Design the carrier for a gas spring's bursting disc, 4,000 a year. It screws into the base and is replaced whole after a burst.

All depths are from a flat seat, 15 mm wide, that lies 3.5 mm below the base face. First comes a 10.9 mm recess, 2.2 deep, for an O-ring 8.5 x 1.5. Below it is a G1/8 thread down to 10.5 mm, and then the gas. The base stands on a flat die plate with a drain hole under this part, so nothing may project.

The bought disc is 6 mm wide and 1.5 thick: a domed foil between two rings with a 2.5 mm opening. Its hollow side faces the gas. It bursts at 517 bar ±5%, and must then let the gas out freely. Until then up to 543 bar pushes the carrier outward with 5.1 kN. A hexagon key tightens it.

Brass C360 turns cleanly, takes solder and needs no plating, so the disc's pocket can be cut and used as it is. The pocket is 6.1 mm wide and 1.5 deep, in the inner end. Gas presses the disc's rings onto its floor, so the solder only has to seal. At 543 bar that floor carries 1,535 N on 23.4 mm², or 66 MPa.

A 2.5 mm hole matches the disc's opening and leads straight into a 5 mm hexagon socket, so the key's socket is also the gas outlet.

The head is 14 mm wide and 3 thick, so it ends 0.5 mm inside the base face. Under it an 8.5 mm neck, 2 mm long, carries the O-ring: in the 10.9 recess the 1.5 mm cord is squeezed to 1.2. The shank is 8 mm long and stays inside the tapped depth. The socket is only 4 mm deep, so solid brass remains round the vent above the pocket.

The model, in FreeCAD:

```python
"""Rupture plug."""

import math
import FreeCAD as App
import Part
from FreeCAD import Vector

EDGE = 0.2
POINT = math.tan(math.radians(20)) / 2  # length of a 140 degree drill's point, in diameters
RUPTURE_D = 9.728
RUPTURE_PITCH = 0.907
PLUG_D = 14
RUPTURE_HEAD, SOCKET_AF, SOCKET_MOUTH = 3, 5, 6
RUPTURE_L, RUPTURE_NECK_W, RUPTURE_NECK_D = 8, 2, 8.5
SOCKET_DEEP, SOCKET_DRILLED = 4, 4.5
DISC_D, DISC_T, VENT_D = 6, 1.5, 2.5
POCKET_D = DISC_D + 0.1  # gas presses the disc's rings onto its floor, and the solder only seals
RUPTURE_SHANK = [(RUPTURE_D - 1.4 * RUPTURE_PITCH, -RUPTURE_L), (RUPTURE_D, 0.7 * RUPTURE_PITCH - RUPTURE_L),
                 (RUPTURE_D, -RUPTURE_NECK_W), (RUPTURE_NECK_D, -RUPTURE_NECK_W), (RUPTURE_NECK_D, 0),
                 (PLUG_D - 2 * EDGE, 0), (PLUG_D, EDGE)]
RUPTURE_TOP = [(PLUG_D, RUPTURE_HEAD - EDGE), (PLUG_D - 2 * EDGE, RUPTURE_HEAD)]


def turned(*contour):
    """The solid between a contour of (diameter, z) points and the z axis."""
    ends = [(0, z) for d, z in (contour[-1], contour[0]) if d]
    points = [Vector(d / 2, 0, z) for d, z in (*contour, *ends)]
    face = Part.Face(Part.makePolygon(points + points[:1]))
    return face.revolve(Vector(0, 0, 0), Vector(0, 0, 1), 360)


plug = turned(*RUPTURE_SHANK, *RUPTURE_TOP)
plug = plug.cut(Part.makeCylinder(POCKET_D / 2, DISC_T, Vector(0, 0, -RUPTURE_L)))
plug = plug.cut(Part.makeCylinder(VENT_D / 2, RUPTURE_L + RUPTURE_HEAD, Vector(0, 0, -RUPTURE_L)))

# socket: drilled hole, countersunk mouth and hexagon
drilled_z = RUPTURE_HEAD - SOCKET_DRILLED
plug = plug.cut(turned((SOCKET_AF, RUPTURE_HEAD), (SOCKET_AF, drilled_z), (0, drilled_z - POINT * SOCKET_AF)))
plug = plug.cut(turned((SOCKET_MOUTH, RUPTURE_HEAD), (0, RUPTURE_HEAD - SOCKET_MOUTH / 2)))
corner_r = SOCKET_AF / 2 / math.cos(math.radians(30))
corners = [Vector(corner_r * math.cos(math.radians(60 * i)), corner_r * math.sin(math.radians(60 * i)), RUPTURE_HEAD)
           for i in range(6)]
hexagon = Part.Face(Part.makePolygon(corners + corners[:1]))
plug = plug.cut(hexagon.extrude(Vector(0, 0, -SOCKET_DEEP)))

result = plug
Part.show(result)
```
